- Each robot has two hand windows in its arm castings, for reaching cable clips, plugs and an earth screw. This part closes either one.
- Window: 200 x 76 mm with 20 mm corners, in the middle of a flat machined face of 254 x 108 mm with 26 mm corners.
- Polishing grit, spray and the odd knock from outside. No other load. The plugs behind have seals of their own.
- The fitter removes it with the arm in any position, using one hex key.
- It should not stand proud enough to catch a passing hose.
- 1,000 a year.

A flat plate is enough: nothing loads it, and it lies on a machined face. A few drops may creep past it, which the sealed plugs stand. I cut it by laser from 2 mm mild steel, deburr it and powder-coat it. A pressed cover with a rim would need a tool and would stand further out.

The plate is 250 by 104 mm with 24 mm corners, which stays 2 mm inside the machined face all round. It overlaps the window by 25 mm at the ends but only 14 mm along the sides. The four screws therefore sit at the ends, 226 by 64 mm apart, where their threads have the most metal round them.

The holes are 6.6 mm for M6, a size that a fitter can handle overhead. Holes and outline are symmetrical, so the cover fits either window and either way round.

The part in build123d (millimetres):

```python
"""Service cover."""

from collections import namedtuple
from build123d import *

Pad = namedtuple("Pad", "length width corner")
CLEARANCE = {3: 3.4, 4: 4.5, 5: 5.5, 6: 6.6, 8: 9, 10: 11, 12: 13.5, 16: 17.5, 24: 26}
COVER_THICKNESS = 2
SERVICE_COVER = Pad(250, 104, 24)
SERVICE_SCREWS = (226, 64)
pad = SERVICE_COVER
thickness = COVER_THICKNESS
screws = SERVICE_SCREWS
openings = ()

with BuildPart() as plate:
    with BuildSketch():
        RectangleRounded(*pad)
        with GridLocations(*screws, 2, 2):
            Circle(CLEARANCE[6] / 2, mode=Mode.SUBTRACT)
        for opening in openings:
            add(opening, mode=Mode.SUBTRACT)
    extrude(amount=thickness)

result = plate.part
```
